As water is sucked out of a bottle through a drinking tube, air has to get in through the cap. This valve lets it in and keeps the water from getting out.

Requirements:
- It sits under a cap roof that is 1.4 mm thick there, in a recess 6.5 mm across and 1.6 mm deep. A gasket covers part of the recess and must not touch the valve.
- The roof has a 1.6 mm hole in the recess's centre and two 1 mm air holes, centred 1.85 mm to either side of it.
- Outside, the hose's socket turns 4.5 mm above the roof, over the valve, and must not touch it.
- It opens by itself at 3 kPa or less and passes 0.4 L/min of air.
- It shuts by itself, and holds water at 0.2 bar from inside.
- It is fitted by hand from inside the cap, without tools or glue.
- Cold drinks, 0 to 50 °C, warm hand washing.
- 100,000 a year.

One piece of soft silicone, 40 Shore A, can be valve, spring and fastener together. I make it an umbrella 6 mm across and 0.55 mm thick. Its rim seals outside the air holes, whose far edges lie 2.35 mm from the centre. Water from inside presses the rim down harder.

As moulded, the rim stands 0.3 mm past the seat's plane, so it presses on the seat once fitted. I expect it to lift at about 2 kPa, which needs testing. The crown lies 1.1 mm below the seat, which leaves about 0.5 mm to the gasket.

The stem fills the 1.6 mm hole. A 2.2 mm bead snaps through and holds behind the 1.4 mm roof. A thin tail, moulded 12 mm long past the roof, is there for the fingers to pull.

The tail's length is measured with the valve fitted. When the bead's ramp first meets the hole, the valve still has 0.9 mm of ramp and the 1.4 mm roof to go, so 12 - 0.9 - 1.4 = 9.7 mm of tail shows outside. A tail of 3.8 mm would clear the socket uncut, but would give the fingers only 1.5 mm. Once the bead is through, the tail is snipped to about 3 mm, to clear the socket; that cut is the one step that needs a tool. So the valve still misses the need to be fitted without tools, unless the buyer allows this one cut.

It is compression moulded, parted behind the lip so that no flash lies on the sealing edge. The bead is soft enough to pull out of the mould.

CAD program (CadQuery, mm):

```python
"""Air valve. An umbrella of 40 Shore A, drawn free: its rim presses on its seat, at z = 0, and lifts at about 2 kPa. It is pulled in by its tail."""

import cadquery as cq

VENT_SEAT_T = 1.4
UMBRELLA_D, UMBRELLA_T, UMBRELLA_PRESS, UMBRELLA_STEM_D, UMBRELLA_BEAD_D, UMBRELLA_TAIL = 6, 0.55, 0.3, 1.6, 2.2, 12  # the tail as moulded; once fitted it is snipped to about 3 past the roof


def turned(outline, plane="XZ", arc=360):
    """Revolves an outline of (diameter, height) about the plane's y axis."""
    return (
        cq.Workplane(plane)
        .polyline([(d / 2, z) for d, z in outline])
        .close()
        .revolve(arc, (0, 0, 0), (0, 1, 0))
    )


valve = turned([(0, -2 * UMBRELLA_T), (UMBRELLA_STEM_D, -2 * UMBRELLA_T), (UMBRELLA_D, UMBRELLA_PRESS - UMBRELLA_T), (UMBRELLA_D, UMBRELLA_PRESS),
                (UMBRELLA_D - 0.6, UMBRELLA_PRESS), (UMBRELLA_STEM_D, -UMBRELLA_T), (UMBRELLA_STEM_D, VENT_SEAT_T), (UMBRELLA_BEAD_D, VENT_SEAT_T),
                (UMBRELLA_BEAD_D, VENT_SEAT_T + 0.4), (UMBRELLA_STEM_D - 0.4, VENT_SEAT_T + 1.2),
                (UMBRELLA_STEM_D - 0.6, VENT_SEAT_T + UMBRELLA_TAIL), (0, VENT_SEAT_T + UMBRELLA_TAIL)])

result = valve
```
